Someone wearing a force-feedback glove must be able to cut its power with the other hand, without looking. A small push switch does the cutting; this piece is what the hand hits.

Datum: the point where the plunger's axis meets the switch's face, Z outward along the plunger, X along the forearm.

- Plunger: 2.4 mm square, 3.9 mm long, with 0.25 mm of travel. The switch guides it over 1 mm, with 0.05 mm of play on each side.
- Housing wall: outer face at Z = 2.7 mm, 2 mm thick. Its window is 6.2 mm along X and runs from Y = −4.1 to 3.1 mm.
- A charging socket's opening begins at X = −6.4 mm and must stay clear.
- The piece stands no more than 5 mm off the wall, so that it doesn't catch on things.
- It must never touch the wall before the switch has closed.
- Its colour says stop.

Twenty a year; dry indoor use.

The hand needs a large target, so the head is 12 × 16 mm, almost as wide as the charging socket allows. It is 3 mm thick and starts 1.8 mm off the wall. The switch closes after 0.25 mm, which leaves 1.55 mm of air on a square push. In all it stands 4.8 mm proud, within the 5 mm allowed.

A hand that doesn't look seldom pushes squarely, though. The plunger's play lets the key tilt by about 6°, and an end of the head, 8 mm out, then dips 0.8 mm: across a gap of 0.7 mm it would meet the wall before the switch has closed, and might keep it from closing. Where the key tilts along and across the arm at once, a corner dips 1.3 mm. With the switch's 0.25 mm that makes 1.55 mm, so the gap of 1.8 mm still leaves 0.25 mm of air.

A 5 mm square stem passes through the window with 0.6 mm each side along the arm. Its pocket is 2.6 mm square, which leaves 0.1 mm for glue on each side of the plunger. The pocket ends at the plunger's tip, 0.6 mm short of the head, so a push goes straight into the plunger and not through the glue.

Red PETG, filament-printed solid, suits twenty small pieces. It is printed lying on its head, with the stem upward, and needs no support. Corners of 3 mm and a 0.6 mm chamfer keep the edge kind to a hand that strikes it.

The part in CadQuery (millimetres):

```python
"""Stop key. A broad head that a hand finds without looking."""

import cadquery as cq

BACK_END_X = 58.0
EDGE_BREAK = 0.2
SWITCH_X = 55.3
PLUNGER_W = 2.4
PLUNGER_L = 3.9
KEY, KEY_R, KEY_GAP = (12.0, 16.0, 3.0), 3.0, 1.8  # the head, which stands so far off the wall that a slanting push closes the switch
KEY_STEM = 5.0
KEY_STEM_Z = 1.5
KEY_PLAY = 0.2
LOW = (True, True, False)

width, height, thickness = KEY
head = BACK_END_X + KEY_GAP - SWITCH_X
stem = (
    cq.Workplane("XY", origin=(0, 0, KEY_STEM_Z))
    .box(KEY_STEM, KEY_STEM, head - KEY_STEM_Z, centered=LOW)
    .edges("|Z")
    .fillet(0.8)
)
socket = cq.Workplane("XY").box(PLUNGER_W + KEY_PLAY, PLUNGER_W + KEY_PLAY, PLUNGER_L, centered=LOW)
part = (
    cq.Workplane("XY", origin=(0, 0, head))
    .box(width, height, thickness, centered=LOW)
    .edges("|Z")
    .fillet(KEY_R)
    .faces(">Z")
    .edges()
    .chamfer(0.6)
    .union(stem)
    .cut(socket)
)
mouth = part.faces("<Z").val().innerWires()
result = part.newObject(mouth).edges().chamfer(EDGE_BREAK)
```
